- One of two upright supports that hold an unloading slide out past the edge of a machine's deck.
- Datum: the foot's corner nearest the dial, in the cheek's middle plane; x outward, z up from the deck.
- Deck: ends at x 140; 9 mm holes at x 20 and 66 for M8 screws from below.
- Slide bed: underside at z 207, from x 228 to 361; M6 screws from above at x 238 and 351.
- A hood's side wall meets the cheek at z 207, from x 0 to 370, with its outer face 10 mm from the middle plane.
- A cleat for moving hoses is screwed (M4) to the inner face at x 80, z 90.
- Load: about 6 kg (estimate), centred up to x 270; half of the slide cylinder's 123 N along x, at z 252.
- Room: the hose loop begins 12 mm inward of the middle plane.
- Operators work beside it. 40 a year.

The deck ends at x 140 but the slide sits beyond x 228, so the cheek is a foot with a long arm. I mill the profile from 20 mm 6061 plate, break its edges on both sides and paint it.

- **Foot 88 mm long:** it stays wholly on the deck. Its two M8 threads, 22 deep, are 46 mm apart against tipping along the slide.
- **Thickness 20 mm:** it leaves 6 mm of metal beside each M8 thread and keeps the inner face 2 mm clear of the hose loop.
- **Arm tapering from 84 to 18 mm:** bending falls toward the tip. At the root, the weight gives only 60 N × 156 mm / (20 × 84² / 6) = 0.4 N/mm². At the last bed screw the arm is still 23 mm deep, enough for an M6 hole drilled 19.
- **Inner corner rounded 35 mm,** where arm meets foot.
- **Top 370 mm long:** it runs under the hood's whole side wall.
- **M4 thread in the inner face,** 8 deep, for the cleat.

CAD program (FreeCAD, mm):

```python
"""Rear cheek."""

import FreeCAD as App
import Part
from FreeCAD import Vector

BACK = Vector(0, 1, 0)
UP = Vector(0, 0, 1)
DOWN = Vector(0, 0, -1)
PITCH = {4: 0.7, 6: 1, 8: 1.25}
TAP_DRILL = {4: 3.3, 6: 5, 8: 6.8}

DECK_Z = 775
HOOD_X = (772, 1142)
HOOD_Z = 982
HOOD_L = HOOD_X[1] - HOOD_X[0]
CHEEK_T, CHEEK_FOOT, CHEEK_SCREWS_X = 20, 88, (20, 66)
BED_SCREWS_X = (1010, 1123)
CHEEK_CLEAT = Vector(80, -CHEEK_T / 2, 90)


def holes(shape, d, points, way, depth):
    return shape.cut([Part.makeCylinder(d / 2, depth, p, way) for p in points])


def tapped(shape, m, points, way, depth):
    """Blind threads, drilled three pitches deeper."""
    shape = holes(shape, m, points, way, depth)
    return holes(shape, TAP_DRILL[m], points, way, depth + 3 * PITCH[m])


def make_front_cheek():
    """Drawn from the foot's inner corner."""
    high = HOOD_Z - DECK_Z
    corners = [(0, 0), (CHEEK_FOOT, 0), (CHEEK_FOOT, 116), (HOOD_L, high - 18), (HOOD_L, high), (0, high)]
    points = [Vector(x, -CHEEK_T / 2, z) for x, z in corners]
    profile = Part.Face(Part.makePolygon(points + points[:1]))
    cheek = profile.extrude(Vector(0, CHEEK_T, 0))

    corner = Vector(CHEEK_FOOT, 0, 116)
    cheek = cheek.makeFillet(35, [e for e in cheek.Edges if e.CenterOfMass.distanceToPoint(corner) < 0.01])

    cheek = tapped(cheek, 8, [Vector(x, 0, 0) for x in CHEEK_SCREWS_X], UP, 22)
    return tapped(cheek, 6, [Vector(x - HOOD_X[0], 0, high) for x in BED_SCREWS_X], DOWN, 16)


result = tapped(make_front_cheek(), 4, [CHEEK_CLEAT], BACK, 8)
Part.show(result)
```
